A drone's folding arm must click at both ends of a 125° swing and hold against at least 30 N mm about its hinge. The clicking piece rides in the arm, 5.5 mm from the hinge axis, and runs on a fixed ABS face. Measured upward from that face, the arm has a plate from 0.1 to 1.3 mm with a 2.85 mm hole, then a 3.55 mm bore that ends at 7.4 mm. A spring of 3.1 mm outside and 2.1 mm inside diameter sits at the bore's end; it gives 8 N at a length of 4.85 mm and 11 N when 0.5 mm shorter. The face has two conical seats, 3.1 mm wide, 0.7 mm deep, with 32° flanks, each offset 0.25 mm so that only one flank is touched. The piece must stay in the arm when the arm is off the drone. Yearly need: 400,000.

It slides on ABS under spring load, so I mould it in acetal. The nose is 2.7 mm wide with a 32° cone to match the seat, and ends in a 1 mm flat. Touching one flank, it sinks (1.55 - 0.5 - 0.25) x tan 32° = 0.5 mm.

With friction of 0.2, turning the arm out takes 8 x tan(32° + 11°) x 5.5 = 41 N mm, above the 30 asked, and the cone still climbs without jamming. On the track the flat carries 11 / 0.785 = 14 MPa, so wear of the ABS needs a test.

A collar, 3.4 mm wide and 1 mm thick, guides it in the bore and cannot pass the plate's hole. It stands 0.25 mm clear of the plate when seated, so the spring always reaches the seat. A 1.9 mm spigot centres the spring.

The part in CadQuery (millimetres):

```python
"""Detent plunger, nose down, drawn in its seat: z = 0 lies 8.6 mm above the fixed face, so the face is at z = -8.6."""

import math
import cadquery as cq

ARM_WALL = 1.2
ARM_DEPTH = 8.5
BEAM_RIM = ARM_WALL - ARM_DEPTH
HINGE_PLAY = 0.1
DETENT_BORE = 3.55
DETENT_FLANK = 32
DETENT_PLAY = 0.15
NOSE_TIP_D, DETENT_NOSE_D, DETENT_COLLAR, DETENT_SPIGOT, DETENT_SPARE = 1, 2.7, 1, (1.9, 1.5), 0.25
DIMPLE_D = 3.1
DIMPLE_PAST = 0.25
DETENT_LIFT = ((DIMPLE_D - NOSE_TIP_D) / 2 - DIMPLE_PAST) * math.tan(math.radians(DETENT_FLANK))
DETENT_TIP = -DETENT_LIFT - ARM_DEPTH - HINGE_PLAY
SPRING_FOOT = BEAM_RIM + DETENT_SPARE + DETENT_COLLAR


def slope(degrees):
    return math.tan(math.radians(degrees))


nose, collar, spigot = DETENT_NOSE_D / 2, (DETENT_BORE - DETENT_PLAY) / 2, DETENT_SPIGOT[0] / 2
cone, under, top = DETENT_TIP + (nose - NOSE_TIP_D / 2) * slope(DETENT_FLANK), SPRING_FOOT - DETENT_COLLAR, SPRING_FOOT + DETENT_SPIGOT[1]
plunger = (
    cq.Workplane("XZ")
    .polyline([(0, DETENT_TIP), (NOSE_TIP_D / 2, DETENT_TIP), (nose, cone), (nose, under), (collar, under), (collar, SPRING_FOOT),
               (spigot, SPRING_FOOT), (spigot, top - 0.3), (spigot - 0.3, top), (0, top)])
    .close()
    .revolve(360, (0, 0, 0), (0, 1, 0))
)

result = plunger
```
